Between a television mount's head and the plate that carries the screen, this part gives 20 degrees of tilt down and 10 up, and 3 degrees of roll each way. Taking the lower of two level 6 mm bolts as datum, the upper one is 24 mm above it, both run in struts 84 mm long with a 1.6 mm washer at each end, the arms folded behind come within 15.6 mm, and the screen's plate lies 15 mm ahead, held by four M6 screws at 28 mm to each side and 43 mm up and down from a centre 12 mm above the datum, whose 6.4 mm square necks reach 1 mm into this part. The screen turns it with 29 N m; 60,000 a year.

I make the lower bolt a true pivot, in a round hole, and the upper one a clamp in an arc slot of 24 mm radius. The slot then carries no weight while the tilt is set. At 5 kN and a friction of 0.15, the clamp's two faces toward the strut hold 5,000 x 2 x 0.15 x 0.024 = 36 N m against 29, a quarter to spare. I don't count the two outer faces, as they hold only to the bolt, which has play in its strut. The slot's ends are the tilt stops.

The part is a channel of 2.5 mm S355 strip from a progressive die, 108 mm high, with cheeks 87.4 mm apart for strut, washers and paint. The cheeks reach 15 mm behind the pivot, which closes the slot with nearly 4 mm of steel and still clears the folded arms upright or tilted down, though not tilted right up. Above and below they slope away.

Four slots in the web, 7.4 x 12.1 mm and set square to their radius, let the screws' necks move by 3 degrees and then stop them.

CAD program (CadQuery, mm):

```python
"""Tilt bracket, with Y up and Z toward the screen, from the middle of the web's back.

The lower bolt, the brief's datum, lies at Y -12, Z -12.5. SWIVEL_WEB, TILT_AT, TILT_WEB and CHEEK_BACK
count forward from the head's pivots on the arms, 26 mm behind that bolt.
"""

from math import atan2, cos, degrees, hypot, radians, sin, tan
import cadquery as cq

SIDES = (-1, 1)
COAT = 0.1
WASHER_T = 1.6
M6_HOLE = 6.5
THICK = 2.5
BEND_R = 2
SWIVEL_WEB = 18.5
TILT_SLEEVE_D = 10
TILT_SLEEVE_L = 84
TILT_AT = SWIVEL_WEB + THICK + TILT_SLEEVE_D / 2
TILT_PITCH, TILT_DOWN, TILT_UP = 24, 20, 10  # the lower bolt is the pivot, and the upper one clamps in a slot round it
TILT_WEB, TILT_H, CHEEK_IN = 38.5, 108, TILT_SLEEVE_L / 2 + WASHER_T + COAT
CHEEK_BACK, SHOULDER, SHOULDER_R = 11, 16, 10  # a cheek's back closes the slot, and clears the folded arms upright or tilted down
CHEEK_FLANK, CHEEK_RIM, CHEEK_R = 45, 5, 3
LEVEL = 3
LEVEL_ACROSS = 28
LEVEL_UP = 43
LEVEL_BOLTS = [(u * LEVEL_ACROSS, v * LEVEL_UP) for u in SIDES for v in SIDES]
NECK = 6.4
LEVEL_SLOT = NECK + 1, NECK + (2 * hypot(LEVEL_ACROSS, LEVEL_UP) + NECK) * sin(radians(LEVEL)), THICK / 2


def channel(half_width, bottom, top, r):
    """Block as long as the bracket, with its two long edges toward the screen rounded."""
    return (
        cq.Workplane("XY", origin=(0, 0, bottom))
        .box(2 * half_width, TILT_H, top - bottom, centered=(True, True, False))
        .edges("|Y and >Z")
        .fillet(r)
    )


def rounded(corners, depth):
    """Prism across the bracket, depth each way, through corners (y, z) or (y, z, radius)."""
    prism = cq.Workplane("YZ").polyline([c[:2] for c in corners]).close().extrude(depth, both=True)
    for y, z, r in [c for c in corners if len(c) == 3]:
        prism = prism.edges("|X").edges(cq.selectors.NearestToPointSelector((0, y, z))).fillet(r)
    return prism


def arc_slot(plane, radius, start, end, width, screw):
    """Slot round the plane's origin, whose ends stop a screw at the two angles."""
    play = degrees((width - screw) / 2 / radius)
    start, end = start + play, end - play
    inner, outer = radius - width / 2, radius + width / 2

    def at(r, angle):
        return r * cos(radians(angle)), r * sin(radians(angle))

    return (
        plane.moveTo(*at(outer, start))
        .threePointArc(at(outer, (start + end) / 2), at(outer, end))
        .tangentArcPoint(at(inner, end), relative=False)
        .threePointArc(at(inner, (start + end) / 2), at(inner, start))
        .tangentArcPoint(at(outer, start), relative=False)
        .close()
    )


def cheek_outline():
    """Half a cheek of the tilt bracket, as (height, depth from the web's back, radius)."""
    back = CHEEK_BACK - TILT_WEB
    foot = SHOULDER - (back + CHEEK_RIM) / tan(radians(CHEEK_FLANK))
    return [(TILT_H / 2, -CHEEK_RIM, CHEEK_R - 1), (foot, -CHEEK_RIM, CHEEK_R), (SHOULDER, back, SHOULDER_R)]


back = CHEEK_BACK - TILT_WEB
outside = CHEEK_IN + THICK
bracket = channel(outside, back, THICK, BEND_R + THICK).cut(channel(CHEEK_IN, back, 0, BEND_R))

half = [(TILT_H / 2, THICK)] + cheek_outline()
bracket = bracket.intersect(rounded([(-v, *rest) for v, *rest in half] + half[::-1], outside))

pivot = cq.Workplane("YZ", origin=(0, -TILT_PITCH / 2, TILT_AT - TILT_WEB))
bracket = bracket.cut(pivot.circle(M6_HOLE / 2).extrude(outside, both=True))
# about the pivot: its ends stop the upper bolt
tilt_slot = arc_slot(pivot, TILT_PITCH, -TILT_DOWN, TILT_UP, M6_HOLE, 6)
bracket = bracket.cut(tilt_slot.extrude(outside, both=True))

# levelling slots, whose ends stop the bolts' necks
slot_w, slot_l, slot_r = LEVEL_SLOT
level_slot = cq.Workplane("XY").rect(slot_w, slot_l).extrude(THICK).edges("|Z").fillet(slot_r)
for x, y in LEVEL_BOLTS:
    bracket = bracket.cut(level_slot.rotate((0, 0, 0), (0, 0, 1), degrees(atan2(y, x))).translate((x, y, 0)))

result = bracket
```
